This piece joins a robot's forearm to its elbow housing. The two faces lie 110 mm apart on one axis, and heights count from the forearm's face.

- Forearm: bore 110, 7 deep. M8 screws come through its flange at 70 mm radius, in four groups of three (45°, 135°, 225° and 315°, each with ±14°). An 8 mm dowel at (70, 0).
- Elbow housing: bore 150, 7 deep; twelve M8 threads on a 176 circle, the first at 15°; an 8 mm dowel at (86, 0).
- The dowels keep the wrist's axis parallel to the elbow's.
- A 38 mm drive shaft turns in the middle.
- A conduit holder with an M8 stud stands on the side, 16 mm from the forearm's face and at 90° (anticlockwise from the dowels, seen from the housing).
- Bending reaches 2,900 N m at the housing when the elbow drive peaks. Each kilogram here loads the shoulder.
- 400 a year.

Weight counts this far out, so the adapter is aluminium. It is a short tube between unequal bolt circles, cast upright in A356 on a core, then turned and drilled on the mill.

The tube is 161 outside and 134 inside. At 2,900 N m it is bent with 2.9 × 10⁶ ÷ 213,000 = 14 MPa.

At the forearm's end the bore shrinks to 100 for the first 34 mm. That gives a ring thick enough for twelve M8 threads, 19 deep. The same ring takes the conduit holder's thread, under a small milled flat.

At the housing's end a flange 192 across and 14 thick takes screws from outside. Bending pulls the worst of them with 4 × 2,900 ÷ (12 × 0.176) = 5.5 kN.

A 5 mm spigot at each end centres the joint. One dowel is driven into the adapter's end toward the forearm, and the housing's dowel slides into a reamed hole in the flange.

CAD program (build123d, mm):

```python
"""Forearm adapter."""

import math
from typing import NamedTuple
from build123d import *

class Holes(NamedTuple):
    """Round cuts that run into a face: drill, tap, tap through, ream, pocket, or seat (to size, with a lead-in). A "face" or "groove" clears depth above it."""
    face: Plane
    spots: list
    d: float
    depth: float
    kind: str = "drill"
    cored: float = 0  # the opening that is there before the cut
    pitch: float = 0  # of a thread that isn't metric coarse


class Flats(NamedTuple):
    """Rectangles with round corners, milled down to a face from depth above it."""
    face: Plane
    spots: list
    w: float
    h: float
    depth: float
    r: float = 25


class Turned(NamedTuple):
    """Steps (diameter, where it ends) from start up the axis, grooves (diameter, from, to), and the ends of outside steps at which a cone leads a seal's lip on."""
    start: float
    outside: list
    inside: list = []
    grooves: list = []
    coned: list = []


class Dowels(NamedTuple):
    """ISO 8734, twice as long as thick."""
    d: float
    spots: list


def up(z, x=0, y=0):
    return Plane((x, y, z), (1, 0, 0), (0, 0, 1))


def down(z, x=0, y=0):
    return Plane((x, y, z), (1, 0, 0), (0, 0, -1))


def far(y, x=0, z=0):
    return Plane((x, y, z), (1, 0, 0), (0, 1, 0))


def polar(r, angle):
    return (r * math.cos(math.radians(angle)), r * math.sin(math.radians(angle)))


def ring(d, count, first=None):
    """A bolt circle; it straddles the x axis unless first is given."""
    return [polar(d / 2, (180 / count if first is None else first) + 360 * k / count) for k in range(count)]


def oblong(x0, x1, y0, y1, r=0):
    return [(x0, y0, r), (x1, y0, r), (x1, y1, r), (x0, y1, r)]


def driven(face, dowels, through=0):
    """The holes that dowels are driven into."""
    return Holes(face, dowels.spots, dowels.d - DOWEL_FIT, through or dowels.d + 1, "ream")


def sliding(face, dowels, through=0):
    """The holes that slide over them."""
    return Holes(face, dowels.spots, dowels.d + DOWEL_FIT, through or dowels.d + 1, "ream")


PITCH = {3: 0.5, 4: 0.7, 5: 0.8, 6: 1, 8: 1.25, 10: 1.5, 12: 1.75, 16: 2, 20: 2.5}  # ISO 261
CLEAR = {3: 3.4, 4: 4.5, 5: 5.5, 6: 6.6, 8: 9, 10: 11, 12: 13.5, 16: 20, 20: 22}  # ISO 273, but wider for M16
MID = [(0, 0)]
DOWEL_FIT = 0.02  # a dowel's hole is reamed so much under where it is driven in, and over where it slides
WIDE_SLIP = 0.12
LEAD = 0.5  # lead-in chamfers
LIP_CONE = (3.5, 1.8)  # DIN 3760: length, and rise
FOREARM_L = 1025
NOSE_X = -275
ADAPTER_SCREWS = ring(176, 12)
NOSE_DOWELS, ROOT_DOWELS = Dowels(8, [(86, 0)]), Dowels(8, [(70, 0)])  # they keep the pitch axis parallel to the elbow's
ROOT_X = 640
ADAPTER_L = FOREARM_L + NOSE_X - ROOT_X
ADAPTER_FLANGE = 14
ADAPTER = Turned(-5, [(110 - WIDE_SLIP, 0), (161, ADAPTER_L - ADAPTER_FLANGE), (192, ADAPTER_L), (150 - WIDE_SLIP, ADAPTER_L + 5)], [(100, 34), (134, ADAPTER_L + 5)])
ROOT_SCREWS = [polar(70, quarter + a) for quarter in range(45, 360, 90) for a in (-14, 0, 14)]
ADAPTER_LUG = far(79, 0, 16)
ADAPTER_CUTS = {
    "flange holes": Holes(up(ADAPTER_L), ADAPTER_SCREWS, CLEAR[8], ADAPTER_FLANGE),
    "forearm screws": Holes(down(0), ROOT_SCREWS, 8, 19, "tap"),
    "nose dowel": sliding(up(ADAPTER_L), NOSE_DOWELS),
    "root dowel": driven(down(0), ROOT_DOWELS),
    "holder seat": Flats(ADAPTER_LUG, MID, 56, 26, 2, 8),
    "holder thread": Holes(ADAPTER_LUG, MID, 8, 14, "tap"),
}


def outline(points, plane=Plane.XY):
    """A sketch through corners (u, v) or (u, v, radius)."""
    edges, ends = [], []
    if sum(a[0] * b[1] - a[1] * b[0] for a, b in zip(points, points[1:] + points[:1])) < 0:
        points = points[::-1]
    for k, corner in enumerate(points):
        before, here, after = (Vector(*p[:2]) for p in (points[k - 1], corner, points[(k + 1) % len(points)]))
        a, b, r = (before - here).normalized(), (after - here).normalized(), sum(corner[2:])
        half = math.radians(a.get_angle(b)) / 2
        ends.append((here + a * (r / math.tan(half)), here + b * (r / math.tan(half))))
        edges.append([Edge.make_three_point_arc(ends[k][0], here + (a + b).normalized() * (r / math.sin(half) - r), ends[k][1])] if r else [])
    for k, (_, end) in enumerate(ends):
        edges[k].append(Edge.make_line(end, ends[(k + 1) % len(ends)][0]))
    return plane * Face(Wire(sum(edges, [])))


def spun(profile, plane=Plane.XY):
    """A profile (radius, height) revolved about the plane's normal."""
    return plane * Solid.revolve(outline(profile, Plane.XZ), 360, Axis.Z)


def rod(d, z0, z1, plane=Plane.XY):
    return Solid.make_cylinder(d / 2, z1 - z0, plane.offset(z0))


def stepped(start, steps, side, lead=LEAD, coned=()):
    """The line (radius, height) along steps, with a chamfer on each edge; side is 1 outside and -1 in a bore."""
    line, radii = [], [None] + [d / 2 for d, _ in steps] + [None]
    for k, (z0, (d, z1)) in enumerate(zip([start] + [z for _, z in steps], steps)):
        low, high = (other is None or (d / 2 - other) * side > 1.5 * lead and d > 10 for other in (radii[k], radii[k + 2]))
        (run0, rise0), (run1, rise1) = (LIP_CONE if z in coned else (lead, lead) for z in (z0, z1))
        line += [(d / 2 - side * rise0, z0), (d / 2, z0 + run0)] if low else [(d / 2, z0)]
        line += [(d / 2, z1 - run1), (d / 2 - side * rise1, z1)] if high else [(d / 2, z1)]
    return line


def lathe_lines(sizes):
    """The outside and the bore of a turned piece."""
    end = sizes.outside[-1][1]
    lead = LEAD if min(d for d, _ in sizes.outside) > 40 else 0.3
    bore = stepped(sizes.start, sizes.inside, -1, lead) or [(0, sizes.start), (0, end)]
    if bore[-1][1] < end:
        bore[-2:] = [(bore[-2][0], bore[-1][1]), (0, bore[-1][1]), (0, end)]
    return stepped(sizes.start, sizes.outside, 1, lead, sizes.coned), bore


def is_inner(sizes, groove):
    """A groove at the floor of a bore's first step is chip room for the broach."""
    return bool(sizes.inside) and groove[2] == sizes.inside[0][1]


def turned(sizes):
    outside, bore = lathe_lines(sizes)
    with BuildPart() as piece:
        revolve(outline(outside + bore[::-1], Plane.XZ), Axis.Z)
        for groove in sizes.grooves:
            d, z0, z1 = groove
            add(rod(d, z0, z1) if is_inner(sizes, groove) else spun(oblong(d / 2, d, z0, z1)), mode=Mode.SUBTRACT)
    return piece.part


def tap_drill(cut):
    """A thread's core diameter, and how deep that is drilled."""
    pitch = cut.pitch or PITCH[cut.d]
    return {8: 6.8, 12: 10.2}.get(cut.d, round(cut.d - pitch, 1)), cut.depth + 2 * pitch * (cut.kind == "tap")


def cutter(cut):
    """The room that one cut leaves, with its face on z = 0."""
    if isinstance(cut, Flats):
        return Solid.extrude(outline(oblong(-cut.w / 2, cut.w / 2, -cut.h / 2, cut.h / 2, cut.r)), (0, 0, cut.depth))
    r = cut.d / 2
    if cut.kind == "seat":
        return spun([(0, -cut.depth), (r, -cut.depth), (r, -LEAD), (r + LEAD, 0), (0, 0)])
    if cut.kind == "tap":
        core, deep = tap_drill(cut)
        return spun([(0, -deep), (core / 2, -deep), (core / 2, -cut.depth), (r, -cut.depth), (r, 0), (0, 0)])
    return rod(cut.d, 0, cut.depth) if cut.kind in ("face", "groove") else rod(cut.d, -cut.depth, 0)


def on(face, spots=MID, lift=0):
    """Places on a plane or in a frame."""
    frame = face.location if isinstance(face, Plane) else face
    return [frame * Pos(u, v, lift) for u, v in spots]


def machine(*cuts):
    """Takes the cuts out of the piece that is being built."""
    add([place * room for cut in cuts for room in [cutter(cut)] for place in on(cut.face, cut.spots)], mode=Mode.SUBTRACT)


with BuildPart() as adapter:
    add(turned(ADAPTER))
    machine(*ADAPTER_CUTS.values())

result = adapter.part
```
